This part carries the digits of a see-through, air-powered robot hand. Mm: x to fingertips, y to thumb, z = 0 at the back.
- Knuckles: (−3, 34.5) splayed 2°, (−1, 11.5), (1, −11), (0, −34). Thumb joint: (−69.5, 35.7), facing 82° from x, second hinge 18 toward fingers.
- Each joint: pin at z −16.225; 11.2 air tube at z −7.8, its 5.2 plug seated 14 behind the joint; 26 N, 4.1 bar, one M5 fitting on the back.
- Leaf screws M1.6, behind each pin: 4.475, ±5; thumb 4.5, ±5 at each hinge, 5.43 midway.
- Return bands cross both sides of each knuckle and sink between curled fingers. Their M1.6 posts stand on the back, 11 behind the joint and 8.7 to the side; the outer ones of the index and little fingers stand in the flanks, 8 to the side, 10.5 behind, at z −1.9.
- Plate at z −17: M3 threads at (−22, 20), (−20, −22.5); clearance holes at (−86, 18.5), (−86, −51.5).
- Keep open: board 30 × 51 at (−48.5, −10.5); wrist, y −36.5 to 11.5 behind x −66.
- Sensor wires: joints to board.
- Five a year.

The frame has to be clear, tough enough for small threads, and cheap at five a year, so it is milled from polycarbonate. It is a 17 mm deep U, open toward the wrist, which leaves the board and wrist free.

Each joint gets an 11.5 mm bore, 14 mm deep, with a funnel mouth that leads the tube's folds back in. Behind it a reamed 5 mm seat squeezes the 5.2 mm plug by 4 % and seals it. A 2.5 mm passage runs on, to 23 mm behind each knuckle, and meets the port drilled from the back at 21 mm. The knuckle ports have 10 mm recesses, so that the fittings seal on a flat face clear of the rounded edge.

Three slots between the knuckles, 9 mm deep, and a 5 mm relief beside the little finger let the bands sink. The wires lie in 2.5 mm deep grooves on the palm side, which the plate covers.

The model, in CadQuery:

```python
"""Palm frame."""

import math
import cadquery as cq

WIDTH, DEPTH = 16, 17
AXIS_Z = -7.8  # axis of the bellows
BORE, BORE_DEEP, LEAD_IN = 11.5, 14, 0.4
MOUTH_DEEP, MOUTH_ANGLE, MOUTH_R = 1, 30, 7.6  # the funnel that leads the folds back into a bore
SEAT, SEAT_DEEP = 5, 3  # reamed seat of a stem
SEAT_DRILL, SEAT_DRILL_DEEP = 4.8, 3.6
PASSAGE = 2.5
POST_X, POST_Z = 10.5, -1.9
UPRIGHT_X, UPRIGHT_Y = -11, 8.7  # posts that stand on the palm
PORT_X, PORT_Y, PASSAGE_DEEP = -21, -1, 23
CURL = 90  # the travel of each joint of a digit, from stop to stop
STRIP_T = 0.76
FORK_EYE = 1.55
FORK_GAP = 8.3
PIN_Z, STRIP_Z = FORK_EYE / 2 - DEPTH, -DEPTH - STRIP_T
STOP_HEAD, STOP_HEAD_H, STOP_EDGE = 3, 1.6, 0.16  # the head of a stop screw, ISO 4762 M1.6, and its chamfer
HINGE_SCREW_X = (PIN_Z - STRIP_Z + STOP_HEAD_H - STOP_EDGE) * math.tan(math.radians(CURL / 2)) + STOP_HEAD / 2  # from the pin to a stop screw
HINGE_SCREW_Y = 5
LEAF_L = 10
REBATE_L, REBATE_H, END_CUT_W = 1.8, 2.5, 3.175  # room for the curls in each end face
BAIL_ROOM = 0.4
GROOVE_DEEP = REBATE_H
M1_6 = (1.6, 0.35, 1.25, 3.8, 4.4)
M3 = (3, 0.5, 2.5, 8, 9)
M3_CLEAR = 3.4
SPOT_FACE, SPOT_FACE_DEEP = 10, 0.8  # the recess in which each knuckle's elbow seals, clear of the palm's rounded edge
M3_HEAD_BORE = 6
M3_HEAD_DEEP = 4
PORT_INSERT_D = 6
PORT_DEEP = 4.5
FINGERS = {"index": (-3, 34.5, 2), "middle": (-1, 11.5, 0), "ring": (1, -11, 0), "little": (0, -34, 0)}
KNUCKLE = {name: cq.Location((x, y, 0), (0, 0, 1), splay) for name, (x, y, splay) in FINGERS.items()}
EDGE_R, CORNER_R = 2, 3.3
BAND_SLOT_W, BAND_SLOT_DEEP, BAND_SLOT_X = 6.35, 9, -5
RELIEF_X, RELIEF_DEEP = -15, 5  # room for the little finger's outer band
KNUCKLE_SCREWS = [(-22, 20), (-20, -22.5)]
HEEL_SCREWS = [(-86, 18.5), (-86, -51.5)]
LEAD_KNEE = -LEAF_L - 2.5  # where a bend film's lead enters the frame's groove, which the plate covers
THUMB_SEAT = cq.Location((-69.5, 35.7, 0), (0, 0, 1), 82)
OPPOSED, OPPOSITION = 25, 80  # the root's angle from the palm's plane, at rest on its wedge, and its travel
OPPOSED_MOST = OPPOSED + OPPOSITION  # there the thumb stands across a can from the fingers; small things it holds against the index finger's side, not pad to pad
ROOT_FRONT = -26.5
ROOT_HINGES_Y = (0, -18)
ROOT_SCREW_X = 4.5
ROOT_STOP_X = (PIN_Z - STRIP_Z + STOP_HEAD_H) * math.tan(math.radians(OPPOSED_MOST / 2)) + STOP_HEAD / 2 - STOP_EDGE
ROOT_STOP_Y = sum(ROOT_HINGES_Y) / 2
ROOT_RELIEF_L = 2.2
OPPOSITION_PORT_X, OPPOSITION_PASSAGE_DEEP = -19.5, 20.5
WRIST_Y = -12.5
BLOCK_W = 40
RAIL_T = 4
CHANNEL_W = 2.381


def spot(frame, x, y=0, z=0):
    return cq.Vector(*(frame * cq.Location((x, y, z))).toTuple()[0])


def plan(frame, x, y=0, z=0):
    return spot(frame, x, y, z).toTuple()[:2]


def bore_at(joint, way):
    """way is 1 in the piece beyond the joint, -1 in the piece before it."""
    return joint * cq.Location((0, 0, AXIS_Z), (0, 1, 0), -90 * way)


def mouth_at(joint, way, lean=4, back=0.3):
    """The point of a bore's funnel. lean and back suit the ends of the fingers' segments, which lean back from the joint plane. The knuckles' faces here are upright, so their funnels come out up to 0.8 mm deeper toward the back than toward the palm side."""
    slope = math.tan(math.radians(MOUTH_ANGLE))
    return bore_at(joint, way) * cq.Location((way * BORE / 2 * math.tan(math.radians(lean)) * slope, 0, -back - MOUTH_DEEP - BORE / 2 / slope))


def under(joint, points):
    return [joint * cq.Location((x, y, -DEPTH), (1, 0, 0), 180) for x, y in points]


def stop_screws(way):
    return [(way * HINGE_SCREW_X, side * HINGE_SCREW_Y) for side in (1, -1)]


def root_screws(way):
    return [(way * ROOT_SCREW_X, y + side * HINGE_SCREW_Y) for y in ROOT_HINGES_Y for side in (1, -1)] + [(way * ROOT_STOP_X, ROOT_STOP_Y)]


def end_cuts(hinges_y=(0,), lead=False):
    """The slots in an end face, each with y and z of its ends and its depth: the rebate for the curls, room for the legs of the bail, a wire stirrup on the hinge pin that holds the air tube on its arc, and a notch where a lead crosses."""
    z, y = REBATE_H - END_CUT_W / 2 - DEPTH, (FORK_GAP - END_CUT_W) / 2
    return [((min(hinges_y) - WIDTH / 2, z), (WIDTH / 2, z), REBATE_L), *(((side * y, z), (side * y, AXIS_Z), BAIL_ROOM) for side in (1, -1)), *[((0, z), (0, AXIS_Z), REBATE_L)] * lead]


def root_cuts():
    """The same at the thumb's double hinge. The rebate's wall locates the curls; below the pin it is set back, for the other leaf to swing by."""
    z = PIN_Z - END_CUT_W / 2
    return end_cuts(ROOT_HINGES_Y) + [((min(ROOT_HINGES_Y) - WIDTH / 2, z), (WIDTH / 2, z), ROOT_RELIEF_L)]


def flank_post(joint, way, side):
    return joint * cq.Location((way * POST_X, side * WIDTH / 2, POST_Z), (1, 0, 0), -90 * side)


def knuckle_post(finger, side):
    outer = (finger, side) in (("index", 1), ("little", -1))
    return flank_post(KNUCKLE[finger], -1, side) if outer else KNUCKLE[finger] * cq.Location((UPRIGHT_X, side * UPRIGHT_Y, 0))


KNUCKLES = list(KNUCKLE.values())
PALM_MOUTH = mouth_at(THUMB_SEAT, -1, 0, 0)
KNUCKLE_PORTS = [joint * cq.Location((PORT_X, PORT_Y, 0)) for joint in KNUCKLES]
PALM_PORTS = [port * cq.Location((0, 0, -SPOT_FACE_DEEP)) for port in KNUCKLE_PORTS] + [THUMB_SEAT * cq.Location((OPPOSITION_PORT_X, 0, 0))]
PALM_PORT_DEEP = -AXIS_Z - SPOT_FACE_DEEP + PASSAGE / 2
PALM_HOLES = [hole for name, joint in KNUCKLE.items() for hole in (*under(joint, stop_screws(-1)), knuckle_post(name, 1), knuckle_post(name, -1))]
PALM_HOLES += under(THUMB_SEAT, root_screws(-1))
HEEL_HOLES = under(cq.Location(), HEEL_SCREWS)
BAND_SLOTS = [(spot(a, BAND_SLOT_X) + spot(b, BAND_SLOT_X)) * 0.5 for a, b in zip(KNUCKLES, KNUCKLES[1:])]
LEAD_WAYS = {name: [plan(joint, 0), plan(joint, LEAD_KNEE), (-29.5, FINGERS[name][1])] for name, joint in KNUCKLE.items()}
LEAD_WAYS.update(index=[*LEAD_WAYS["index"][:2], (-24, 31.5), (-33, 20)], thumb=[plan(THUMB_SEAT, x, ROOT_FRONT - 1.5) for x in (0, -2, -13.5)],
                 opposition=[plan(THUMB_SEAT, -LEAF_L), plan(THUMB_SEAT, LEAD_KNEE), (-68, 20.5), (-59, 16.7)])
FOREARM_IN = WRIST_Y + BLOCK_W / 2 + RAIL_T
HEEL = (-83, -60.4, 45)
PALM_EDGE = [(8, -43.2, 0), (8, 52, 0), (*plan(THUMB_SEAT, 0, -29.5), 6), (*plan(THUMB_SEAT, 0, 13.5), 7), (-110, 5.2, 0), (-110, -47, 0), HEEL]
PALM_TRIM = [(-8, -50, 0), (0, -42.3, 0), (0, -25.5, CORNER_R), (1, -19.5, 0), (1, -2.5, 0), (-1, 2.7, CORNER_R), (-1, 20, 0),
             (*plan(KNUCKLE["index"], 0, -8.9), CORNER_R), (*plan(KNUCKLE["index"], 0, WIDTH / 2), 0), (*plan(KNUCKLE["index"], -30, WIDTH / 2), 0),
             (-40, 50, 0), (-101, 50, 0), (-101, FOREARM_IN + 0.2, 0), (-66.5, FOREARM_IN + 0.2, 2), (-64, 17.5, CORNER_R), (-28, 23, CORNER_R),
             (-28, -38, CORNER_R), (-61, -44, 20), (-103, -47, 0), (-103, -65, 0), (-8, -65, 0)]
RELIEF = [(5, -55, 0), (*plan(KNUCKLE["little"], 5, -WIDTH / 2), 0), (*plan(KNUCKLE["little"], RELIEF_X - 2, -WIDTH / 2), CORNER_R), (RELIEF_X - 12, -55, 0)]


def outline(points):
    """A polygon with rounded corners."""
    sketch = cq.Sketch().polygon([(x, y) for x, y, _ in points + points[:1]])
    for x, y, radius in points:
        if radius:
            sketch = sketch.vertices(cq.selectors.NearestToPointSelector((x, y, 0))).fillet(radius).reset()
    return sketch


def turned(profile):
    """A tool turned about z, from radii and heights."""
    return cq.Workplane("XZ").polyline(profile).close().revolve(360, (0, 0), (0, 1)).val()


def drill(*steps, blind=False):
    """A stepped drill, each step with its diameter and its depth from the mouth."""
    profile, top = [(0, 0)], 0
    for d, deep in steps:
        profile += [(d / 2, -top), (d / 2, -deep)]
        top = deep
    return turned(profile + [(0, -top - (0.3 * d if blind else 0))])


def tap(thread):
    major, _, core, thread_deep, deep = thread
    return drill((major, thread_deep), (core, deep))


def bellows_bore():
    seat, drilled = -BORE_DEEP - SEAT_DEEP, -BORE_DEEP - SEAT_DRILL_DEEP
    return turned([(0, 0), (BORE / 2, 0), (BORE / 2, -BORE_DEEP), ((SEAT + LEAD_IN) / 2, -BORE_DEEP), (SEAT / 2, -BORE_DEEP - LEAD_IN / 2),
                   (SEAT / 2, seat), (SEAT_DRILL / 2, seat), (SEAT_DRILL / 2, drilled), (0, drilled - 0.3 * SEAT_DRILL)])


def funnel():
    high = MOUTH_R / math.tan(math.radians(MOUTH_ANGLE))
    return turned([(0, 0), (MOUTH_R, high), (0, high)])


def span(a, b):
    """The middle, length and angle of the line from a to b."""
    return ((a[0] + b[0]) / 2, (a[1] + b[1]) / 2), math.dist(a, b), math.degrees(math.atan2(b[1] - a[1], b[0] - a[0]))


def grooves(paths, deep, wide=CHANNEL_W):
    """In the palm side, each along its points."""
    slots = cq.Sketch()
    for path in paths:
        for a, b in zip(path, path[1:]):
            middle, length, angle = span(a, b)
            slots = slots.push([middle]).slot(length, wide, angle).reset()
    return cq.Workplane("XY", origin=(0, 0, -DEPTH)).placeSketch(slots.clean()).extrude(deep)


def cut_at(body, places, tool):
    return body.pushPoints(places).cutEach(lambda place: tool.moved(place))


def hinge_room(body, joints, cuts):
    for a, b, deep in cuts:
        middle, length, angle = span(a, b)
        slot = cq.Workplane("YZ", origin=(-deep, 0, 0)).center(*middle).slot2D(length + END_CUT_W, END_CUT_W, angle).extrude(2 * deep)
        body = cut_at(body, joints, slot.val())
    return body


frame = cq.Workplane("XY").placeSketch(outline(PALM_EDGE)).extrude(-DEPTH).faces(">Z").edges().fillet(EDGE_R)
frame = frame.intersect(cq.Workplane("XY", origin=(0, 0, -2 * DEPTH)).placeSketch(outline(PALM_TRIM)).extrude(4 * DEPTH))
frame = frame.cut(cq.Workplane("XY").placeSketch(outline(RELIEF)).extrude(-RELIEF_DEEP))

# the knuckle bands sink into these as the fingers curl
frame = frame.cut(
    cq.Workplane("XY")
    .pushPoints([(slot.x + BAND_SLOT_W, slot.y) for slot in BAND_SLOTS])
    .slot2D(3 * BAND_SLOT_W, BAND_SLOT_W)
    .extrude(-BAND_SLOT_DEEP)
)

knuckle_bores = [bore_at(joint, -1) for joint in KNUCKLES]
thumb_bore = bore_at(THUMB_SEAT, -1)
frame = cut_at(frame, knuckle_bores + [thumb_bore], bellows_bore())
frame = cut_at(frame, knuckle_bores, drill((PASSAGE, PASSAGE_DEEP), blind=True))
frame = cut_at(frame, [thumb_bore], drill((PASSAGE, OPPOSITION_PASSAGE_DEEP), blind=True))
frame = cut_at(frame, [PALM_MOUTH] + [mouth_at(joint, -1) for joint in KNUCKLES], funnel())

frame = hinge_room(frame, KNUCKLES, end_cuts(lead=True))
frame = hinge_room(frame, [THUMB_SEAT], root_cuts())

frame = cut_at(frame, KNUCKLE_PORTS, drill((SPOT_FACE, SPOT_FACE_DEEP)))
frame = cut_at(frame, PALM_PORTS, drill((PORT_INSERT_D, PORT_DEEP), (PASSAGE, PALM_PORT_DEEP), blind=True))
frame = frame.cut(grooves(LEAD_WAYS.values(), GROOVE_DEEP))

frame = cut_at(frame, PALM_HOLES, tap(M1_6))
frame = cut_at(frame, [cq.Location((x, y, 0)) for x, y in KNUCKLE_SCREWS], drill((M3_HEAD_BORE, M3_HEAD_DEEP), (M3_CLEAR, DEPTH)))
frame = cut_at(frame, HEEL_HOLES, tap(M3))

result = frame
```
